When a robot backs under a cart, a guide on each side of the cart has to lead it to the middle, from up to 30 mm off. Measured from the cart's centre on the floor, x across and y along, the robot brings rollers of 35 mm diameter at x ±171, between z 246 and 257, on a deck that reaches x ±185 and z 240; the guide can be fixed to legs whose inner faces are at x 403, by M6 screws at y ±463, z 236, and to brackets under cross rails at y ±130, with M6 screws at z 278. Shifting the loaded cart takes about 120 N sideways. The robot comes in from either end, the rollers need 1 to 2 mm of play a side, and 300 guides are wanted a year.

A roller needs only a narrow track, so the guide is a strip of 6.35 mm mild steel, 16 mm high, laser cut with its ears and bent six times, then powder coated. Both halves are alike, so it works from either end, and one piece serves both sides.

The middle 300 mm are straight, with the face at x 190: 171 + 17.5 leaves 1.5 mm of play. From there a ramp of 12° runs 175 mm outward and gains 37 mm. At that angle the push sideways is over four times the push along, so the cart shifts instead of rolling away. A steep mouth joins the ramp to the tabs on the legs.

The strip starts at the legs' z 236 and climbs through the mouth to 251.5, the rollers' mid-height, so its lower edge passes 3.5 mm above the deck.

Between ear and leg, 120 N × 333/4 mm = 10 N m over 108 mm³ gives 93 N/mm². The ears are threaded M6.

The model, in CadQuery:

```python
"""Funnel guide, drawn on the cart's +x side. The origin is 251.5 mm above the cart's centre on the floor, at the rollers' mid-height."""

import math
import cadquery as cq

UP = (0, 0, 1)
SIDES = (1, -1)
HEAVY = 6.35
CLEAR = {3: 3.4, 4: 4.5, 5: 5.5, 6: 6.6, 8: 9}
DECK_TOP = 240
DOCK_ROLLER_D = 35
DOCK_ROLLER_W = 11
DOCK_ROLLER_Z = 6
DOCK_ROLLER_X = 171
CART_SIDE = 966
CART_UNDER = 300
PROFILE = 40
RAIL_AT, CROSS_Y = (CART_SIDE - PROFILE) / 2, 130
LEG_W = 80
LEG_X = (CART_SIDE - LEG_W) / 2
BRACKET_W = 36
BRACKET_HOLE = 22
FUNNEL_TAB_Z, FUNNEL_H, FUNNEL_TAB, FUNNEL_RUN, FUNNEL_T = 236, 16, 36, 120, HEAVY
FUNNEL_Z = DECK_TOP + DOCK_ROLLER_Z + DOCK_ROLLER_W / 2  # the mouth rises to this height, so the deck's corners pass beneath
FUNNEL_ANGLE, FUNNEL_STRAIGHT, FUNNEL_PLAY = 12, 150, 1.5
FUNNEL_X = DOCK_ROLLER_X + DOCK_ROLLER_D / 2 + FUNNEL_PLAY


def bent(line, t, r, height):
    """A bent sheet, height to each side of XY: line runs along its middle, r is the inside radius."""
    points = [cq.Vector(*p) for p in line]
    ways = [(b - a).normalized() for a, b in zip(points, points[1:])]
    normals = [cq.Vector(-w.y, w.x, 0) for w in ways]
    mitres = [normals[0], *((a + b) * (1 / (1 + a.dot(b))) for a, b in zip(normals, normals[1:])), normals[-1]]
    left, right = ([p + m * (s * t / 2) for p, m in zip(points, mitres)] for s in SIDES)
    sheet = (
        cq.Workplane("XY")
        .polyline([(p.x, p.y) for p in right + left[::-1]])
        .close()
        .extrude(height, both=True)
    )
    for k in range(1, len(points) - 1):
        turns_left = ways[k - 1].cross(ways[k]).z > 0
        for corner, inside in ((left[k], turns_left), (right[k], not turns_left)):
            sheet = (
                sheet.edges("|Z")
                .edges(cq.selectors.NearestToPointSelector(corner.toTuple()))
                .fillet(r if inside else r + t)
            )
    return sheet


def drill(x, places, d, depth):
    """Holes at the (y, z) places, from x towards -x."""
    return cq.Workplane("YZ", origin=(x, 0, 0)).pushPoints(places).circle(d / 2).extrude(-depth)


FUNNEL_HOLES = [(s * RAIL_AT, FUNNEL_TAB_Z - FUNNEL_Z) for s in SIDES]
FUNNEL_THREADS = [(s * CROSS_Y, CART_UNDER - BRACKET_HOLE - FUNNEL_Z) for s in SIDES]

x, y, inner, low = LEG_X - LEG_W / 2 - FUNNEL_T / 2, CART_SIDE / 2 - 2, FUNNEL_X + FUNNEL_T / 2, FUNNEL_TAB_Z - FUNNEL_Z
ramp = y - FUNNEL_TAB - FUNNEL_RUN - FUNNEL_STRAIGHT
mouth = (x, y - FUNNEL_TAB)
knee = (inner + ramp * math.tan(math.radians(FUNNEL_ANGLE)), FUNNEL_STRAIGHT + ramp)
steep = cq.Vector(*knee) - cq.Vector(*mouth)
middle = [(-CART_SIDE, low), (12, low), (steep.Length - 12, 0), (CART_SIDE, 0)]
band = (
    cq.Workplane(cq.Plane(origin=(*mouth, 0), xDir=steep, normal=steep.cross(cq.Vector(*UP))))
    .polyline([(u, z + s * FUNNEL_H / 2) for s in (-1, 1) for u, z in middle[::-s]])
    .close()
    .extrude(CART_SIDE, both=True)
)

# ears for the brackets under the cross rails
ears = (
    cq.Workplane("XY")
    .pushPoints([(inner, s * CROSS_Y) for s in SIDES])
    .box(FUNNEL_T, BRACKET_W - 8, CART_UNDER - FUNNEL_Z - 8, centered=(True, True, False))
)

guide = (
    bent([(x, y), mouth, knee, (inner, FUNNEL_STRAIGHT), (inner, 0)], FUNNEL_T, 8, FUNNEL_H - low)
    .intersect(band)
    .mirror("XZ", union=True)
    .union(ears)
    .cut(drill(LEG_X - LEG_W / 2, FUNNEL_HOLES, CLEAR[6] + 0.4, FUNNEL_T))
    .cut(drill(FUNNEL_X + FUNNEL_T, FUNNEL_THREADS, 6, FUNNEL_T))
)

result = guide
```
